This bright disc on a robot's head is also the bearing and end stop of its microphone boom. Its seat, the datum, is a recess 19.8 mm wide and 1.9 mm deep on the axis, with an 11.5 mm hole in the middle and a slot 15.4 mm long fore and aft, 2.2 mm clear. Windows 2 mm high, centred 7.1 mm above and below the axis, are 3.4 and 4.4 mm wide; ribs behind them, 8 mm from the axis, can be hooked 6.5 mm behind the seat. The boom's hub turns on a 6 mm pivot and an acetal washer, 11 by 0.8 mm, with its underside 2.3 mm above the seat; a second washer bears on the disc's inner end, 2.8 mm behind the seat. A block 6.9 mm wide inside the hub must stop with the boom 18 degrees above level and 42 below, against 220 N mm. The hub leaves room for a stop between radii 5.6 and 7 mm, up to 4 mm above its underside. Make 20,000 a year.

Bearing, stops and trim share one axis, so I make them one ABS moulding, chromed on the outside with the bore and seats left bare.

The disc is 19.6 mm across and 2.1 mm thick. A sleeve runs back 2.8 mm and gives the pivot a bore of 6.25 mm over about 4 mm of length. A pocket in the face takes the washer and leaves 0.2 mm of it standing up, so the hub runs on acetal and clear of the plating.

For the stops, an open collar rises 2.5 mm from the face between radii 5.7 and 6.85 mm. The hub's block swings in its opening. The block's flat side meets the collar's end 5.2 mm out, so the force is 220 / 5.2 = 42 N on about 3.1 mm², 14 MPa.

That torque must not reach the snap legs. Two keys, 2 mm wide, fit the slot with 0.1 mm a side and pass it into the shell. The legs, 3 and 4 mm wide, only hold the ear in and let it go in one way up.

The part in build123d (millimetres):

```python
"""Left ear."""

import math
from build123d import *

WALL = 2.4  # all shells
DRAFT = 1  # degrees on walls
PIN_DRAFT = 0.7  # degrees on bosses, ribs and wells
SCAR_R, SCAR_DEEP = 2.8, 0.5  # pockets that clear the vestiges of gates
EAR_GATE_H = 0.7
EAR_R = 9.8
EAR_T = 2.1
EAR_EDGE_R = 0.9
LEG_R, LEG_T, LEG_WIDTHS, BARB, BARB_H = 7.9, 1.05, (3, 4), 0.55, 1.6  # unlike legs key the ear
CATCH, HOOK_PLAY = -6.5, 0.2  # top of the ribs that the legs hook over
SLEEVE_R, SLEEVE_END = 4.1, -2.8
SLEEVE_KEY_R = 7.4
SLEEVE_KEY_W = 2
HUB_R = 8.3
HUB_GAP = 0.2  # the hub runs on a washer, clear of the plating
HUB_WALL = 1.2
PIVOT_R, PIVOT_PLAY = 3, 0.25
STOP_R, STOP_H = (5.7, 6.85), 2.5  # an open collar on the ear, whose ends limit the swivel
WASHER_R = 5.5
WASHER_T = 0.8
BOOM_DROOP = 22  # degrees below level
BOOM_RANGE = (-20, 40)
TENON_H = 4.1
SOCKET_W = TENON_H + 2 * HUB_WALL + 0.4  # the block round the tenon
UP = (Align.CENTER, Align.CENTER, Align.MIN)
DOWN = (Align.CENTER, Align.CENTER, Align.MAX)


def lean(length, angle=DRAFT):
    return length * math.tan(math.radians(angle))


def section(*points):
    """A polygon in the XZ plane, to be revolved."""
    with BuildSketch(Plane.XZ) as sketch:
        with BuildLine():
            Polyline(*points, close=True)
        make_face()
    return sketch.sketch


def ear_disc():
    with BuildPart() as disc:
        Cylinder(EAR_R, EAR_T, align=UP)
        fillet(disc.edges().group_by(Axis.Z)[-1], EAR_EDGE_R)
        with Locations((EAR_R, 0, 0)):  # pocket for the gate
            Box(2.4 * SCAR_DEEP, SCAR_R, EAR_GATE_H, align=UP, mode=Mode.SUBTRACT)
        for side, width in zip((1, -1), LEG_WIDTHS):  # snap legs
            hook, inner = CATCH - HOOK_PLAY, LEG_R - LEG_T
            with BuildSketch(Plane.YZ):
                with BuildLine():
                    Polyline(*[(side * r, z) for r, z in ((inner - 0.1, 0), (LEG_R, 0), (LEG_R, hook), (LEG_R + BARB, hook), (LEG_R + BARB, hook - 0.4), (LEG_R - 0.3, hook - BARB_H), (inner, hook - BARB_H))], close=True)
                make_face()
            extrude(amount=width / 2, both=True)
    return disc.part


bore, seat = PIVOT_R + PIVOT_PLAY / 2, EAR_T + HUB_GAP - WASHER_T
with BuildPart() as ear:
    add(ear_disc())
    Cone(SLEEVE_R, SLEEVE_R + lean(-SLEEVE_END), -SLEEVE_END, align=DOWN)  # bearing of the boom
    Box(2 * SLEEVE_KEY_R, SLEEVE_KEY_W, WALL, align=DOWN)
    chamfer(ear.edges().filter_by(Axis.X).filter_by_position(Axis.Z, -WALL - 0.01, -WALL + 0.01), 0.3)
    # the bore, and the seat of the washer that the hub runs on
    revolve(section((0, EAR_T), (WASHER_R + 0.15, EAR_T), (WASHER_R + 0.1, seat), (bore + 0.3, seat), (bore, seat - 0.3), (bore, 0), (bore + lean(-SLEEVE_END, PIN_DRAFT), SLEEVE_END), (0, SLEEVE_END)), Axis.Z, mode=Mode.SUBTRACT)
    with BuildSketch(Plane.XY.offset(EAR_T)):  # the hub's socket block swings between the ends of this collar
        Circle(STOP_R[1])
        Circle(STOP_R[0], mode=Mode.SUBTRACT)
        for end in BOOM_RANGE:
            Rectangle(HUB_R, SOCKET_W, rotation=180 + BOOM_DROOP - end, align=(Align.MIN, Align.CENTER), mode=Mode.SUBTRACT)
    extrude(amount=STOP_H, taper=DRAFT)

result = ear.part
```
